- Front plate over the adjusters of a circuit breaker's protection unit; it shows the scales.
- Datum: midway between its two 2.2 mm screws, which sit at x ±70.5; (x, height) in mm.
- Adjuster shafts, 6 mm, with the number of settings: height 8.5, x -55 (9), -21.5 (9), 21.5 (11); height -10.5, x -55 (9), -21.5 (7), -1.5 (3), 21.5 (12), 45.5 (11).
- Lamps, 3 mm: height 16, x -39, -4, 41.5.
- Test button, 3.4 mm: (51, 3). Test socket, 9 x 20: (62.5, -2.5).
- It lies on a tray rim 4 mm behind the cover's face. Shafts end 3 mm in front of the rim, the button 1 mm.
- Cover window: x ±74.5, height -21.5 to 22; above height 13 its sides slope in to ±70.5 at 17.
- Flame-retardant, readable without power; 6,000 a year.

This is a flat plate with many openings and a legend that must not rub off. I injection-mould it in flame-retardant PC-ABS, with the scale marks and the lettering formed in the tool, 0.3 mm deep. With bare marks nothing would tell one adjuster, setting or lamp from another, and protection could be set wrongly. So the adjusters are numbered 1 to 8, row by row from the top left; the marks of each are lettered clockwise from A, leaving out I; the lamps are X, Y and Z, and the button and the socket each read TEST. The characters are 1.5 mm high.

The brief gives only the number of settings, so the panel still can't say what an adjuster sets, what a letter is worth or what a lamp means. Letters at least can't be taken for amperes or seconds. I ask the protection unit's designer for a table of all three, to go with every breaker; without it protection could still be set wrongly. Whether the values should stand on the panel itself is for the lead engineer to choose, and they must then be had before the tool is cut.

It is 2.5 mm thick. That leaves the shafts 0.5 mm proud, so a screwdriver finds their slots, and the face 1.5 mm below the cover. The button ends 1.5 mm under the panel's face, so it takes a tool to press and cannot be pushed by a passing hand.

Apart from the screw holes, every opening is 1 mm larger than what passes through it, because the adjusters, lamps and socket all sit on one board and their errors add up. The outline follows the window with 0.5 mm all round, and 0.7 mm at the slanted corners. Marks stand every 27 degrees round each shaft, one for each setting. All openings run straight through, so the mould needs no slides.

The part in FreeCAD (millimetres):

```python
"""Setting panel: x across, y from the cover's face to the back, z up. The brief's datum is at z = 64."""

import math

import FreeCAD as App
import Part
from FreeCAD import Vector

SIDES = (-1, 1)
DRAFT = 0.6  # degrees, on the outline only; openings and marks are straight
SMALL_HOLE = 2.4
PANEL_Z, PANEL_FRONT, PANEL_BACK = (43, 85.5), 1.5, 4
PANEL_EDGE = [(74, PANEL_Z[0]), (74, 76.5), (70, 80.5), (70, PANEL_Z[1])]
PANEL_SCREWS = [(s * 70.5, 64) for s in SIDES]
UPPER_ROW, LOWER_ROW = 72.5, 53.5
DIALS = [(-55, UPPER_ROW, 9), (-21.5, UPPER_ROW, 9), (21.5, UPPER_ROW, 11), (-55, LOWER_ROW, 9),
         (-21.5, LOWER_ROW, 7), (-1.5, LOWER_ROW, 3), (21.5, LOWER_ROW, 12), (45.5, LOWER_ROW, 11)]  # x, z, ticks
DIAL_D, TICK_R, TICK_START, TICK_STEP, TICK = 6, 5.8, 250, 27, (2.2, 0.7, 0.3)
LAMPS = [(x, 80) for x in (-39, -4, 41.5)]
BUTTON, SOCKET, SOCKET_SIZE = (51, 67), (62.5, 61.5), (9, 20)
LAMP_D = 3
BUTTON_D = 3.4
PANEL_PLAY = 1
THICKNESS = PANEL_BACK - PANEL_FRONT
SETTINGS = "ABCDEFGHJKLM"  # a letter for each mark, clockwise; I would look like 1
LETTER, STROKE, LETTER_PITCH = (1, 1.25), 0.25, 1.7  # width and height between the strokes' middles: 1.5 high overall
LETTER_R, NUMBER_ANGLE = 8.4, 281.5  # an adjuster's number stands in the gap of its scale
NAMES = [*[(name, x, z + 3.5) for name, (x, z) in zip("XYZ", LAMPS)],
         ("TEST", BUTTON[0], BUTTON[1] + 3.5), ("TEST", SOCKET[0], SOCKET[1] + 12)]  # text, x, z
GLYPHS = {  # strokes from key to key of a numeric keypad, with 7 8 9 at the top
    "A": "14863 46", "B": "1785 46 631", "C": "9713", "D": "178621", "E": "9713 46", "F": "971 46", "G": "971365",
    "H": "17 39 46", "J": "9314", "K": "17 943", "L": "713", "M": "17593", "S": "974631", "T": "79 28",
    "X": "73 91", "Y": "759 52", "Z": "7913",
    "1": "482", "2": "796413", "3": "7931 46", "4": "746 93", "5": "974631", "6": "971364", "7": "792", "8": "17931 46",
}


def both_sides(half):
    """A whole outline from its right half."""
    return [*half, *[(-x, z) for x, z in reversed(half)]]


def polygon_face(points):
    return Part.Face(Part.makePolygon([*points, points[0]]))


def drafted(corners0, y0, corners1, y1):
    """A solid with flat walls between two outlines in (x, z), at y0 and y1."""
    a = [Vector(x, y0, z) for x, z in corners0]
    b = [Vector(x, y1, z) for x, z in corners1]
    faces = [polygon_face(a), polygon_face(b)]
    for i in range(len(a)):
        j = (i + 1) % len(a)
        faces.append(polygon_face([a[i], a[j], b[j], b[i]]))
    return Part.makeSolid(Part.makeShell(faces))


def lettering(text, x, z):
    """The strokes of upright characters centred on (x, z), as deep as the marks."""
    strokes = []
    for i, character in enumerate(text):
        middle = x + (i - (len(text) - 1) / 2) * LETTER_PITCH
        for path in GLYPHS[character].split():
            keys = [int(key) - 1 for key in path]
            points = [(middle + (k % 3 - 1) * LETTER[0] / 2, z + (k // 3 - 1) * LETTER[1] / 2) for k in keys]
            for (x0, z0), (x1, z1) in zip(points, points[1:]):
                length = math.hypot(x1 - x0, z1 - z0) + STROKE
                stroke = Part.makeBox(length, TICK[2], STROKE, Vector(-STROKE / 2, PANEL_FRONT, -STROKE / 2))
                stroke.rotate(Vector(0, 0, 0), Vector(0, -1, 0), math.degrees(math.atan2(z1 - z0, x1 - x0)))
                stroke.translate(Vector(x0, 0, z0))
                strokes.append(stroke)
    return strokes


# The outline narrows towards the front; its slanted corners are at 45 degrees
inset = THICKNESS * math.tan(math.radians(DRAFT))
slant = inset * math.tan(math.radians(22.5))
drops = (-inset, slant, slant, inset)
front_edge = [(x - inset, z - drop) for (x, z), drop in zip(PANEL_EDGE, drops)]
panel = drafted(both_sides(PANEL_EDGE), PANEL_BACK, both_sides(front_edge), PANEL_FRONT)

cuts = []
for x, z, ticks in DIALS:
    for i in range(ticks):
        tick = Part.makeBox(TICK[0], TICK[2], TICK[1], Vector(TICK_R - TICK[0] / 2, PANEL_FRONT, -TICK[1] / 2))
        tick.rotate(Vector(0, 0, 0), Vector(0, -1, 0), TICK_START - i * TICK_STEP)
        tick.translate(Vector(x, 0, z))
        cuts.append(tick)

for number, (x, z, ticks) in enumerate(DIALS, 1):
    angles = [TICK_START - i * TICK_STEP for i in range(ticks)]
    for text, angle in [*zip(SETTINGS, angles), (str(number), NUMBER_ANGLE)]:
        a = math.radians(angle)
        cuts += lettering(text, x + LETTER_R * math.cos(a), z + LETTER_R * math.sin(a))
for text, x, z in NAMES:
    cuts += lettering(text, x, z)

for places, d in ((DIALS, DIAL_D + PANEL_PLAY), (LAMPS, LAMP_D + PANEL_PLAY), ([BUTTON], BUTTON_D + PANEL_PLAY), (PANEL_SCREWS, SMALL_HOLE)):
    for x, z, *_ in places:
        cuts.append(Part.makeCylinder(d / 2, THICKNESS, Vector(x, PANEL_FRONT, z), Vector(0, 1, 0)))

w, h = SOCKET_SIZE[0] + PANEL_PLAY, SOCKET_SIZE[1] + PANEL_PLAY
socket = Part.makeBox(w, THICKNESS, h, Vector(SOCKET[0] - w / 2, PANEL_FRONT, SOCKET[1] - h / 2))
cuts.append(socket.makeFillet(0.3, [e for e in socket.Edges if abs(e.Length - THICKNESS) < 1e-6]))

result = panel.cut(cuts)
Part.show(result)
```
